A floor-standing pump cabinet has a 10 mm mild steel base plate. At each of its four corners a side skirt and an end panel, both 1.2 mm sheet, need something to be screwed to.

Datum: the plate's corner, on its upper face.

- The skirt lies flat against the plate's long edge. Its M4 screw enters 27 mm from the corner, 7 mm above the plate.
- The end panel lies against the short edge. Its M4 screw enters 35 mm from the corner, also 7 mm up.
- Two corners are mirror images of the other two.
- The skirt's inward flange leaves 17.6 mm of height above the plate.
- At one corner the switchgear cover stands 5 mm behind the end panel, from 6 mm above the plate upward.
- The panels and the small fittings on them hang here; no pump load passes through.
- Indoors, 15 to 30 °C.
- 6,000 a year.

Two threaded faces at a right angle are a short length of angle. I saw it from mild steel, drill and tap it in a jig, and weld it to the base, which is the same steel; both are then coated together.

The outer faces stand flush with the plate's edges, so skirt and panel lie flat across plate and lug. The legs are 45 mm long, which leaves 10 mm beyond the farther screw. They are 4 mm thick: that gives M4 4 / 0.7 = 5.7 turns of thread, and still clears the switchgear cover by 1 mm.

The lug is 14 mm high, under the skirt's flange, and both threads go right through at half height. Turned over, the same piece therefore fits the mirrored corners, and one part covers all 6,000.

The part in OpenSCAD (millimetres):

```openscad
// Corner lug. A length of angle, with its origin on the outer corner at half height; turned over, it serves the other hand.

$fn = 96;

eps = 0.01;
BASE_L = 698;
BASE_W = 392;
END_X = BASE_L / 2;
LUG = 45;
LUG_T = 4;
LUG_H = 14;
LUG_SCREW_X = 322;
LUG_SCREW_Y = 161;
LUG_SCREW_D = 4;


// A through hole from the origin up along z, open at both ends.
module drill(d, depth) {
    translate([0, 0, -eps])
        cylinder(d = d, h = depth + 2 * eps);
}


module lug() {
    difference() {
        translate([0, 0, -LUG_H / 2])
            linear_extrude(LUG_H)
                union() {
                    translate([-LUG, -LUG_T]) square([LUG, LUG_T]);
                    translate([-LUG_T, -LUG]) square([LUG_T, LUG]);
                }

        translate([LUG_SCREW_X - END_X, 0, 0])
            rotate([90, 0, 0])
                drill(LUG_SCREW_D, LUG_T);
        translate([0, LUG_SCREW_Y - BASE_W / 2, 0])
            rotate([0, -90, 0])
                drill(LUG_SCREW_D, LUG_T);
    }
}

lug();
```
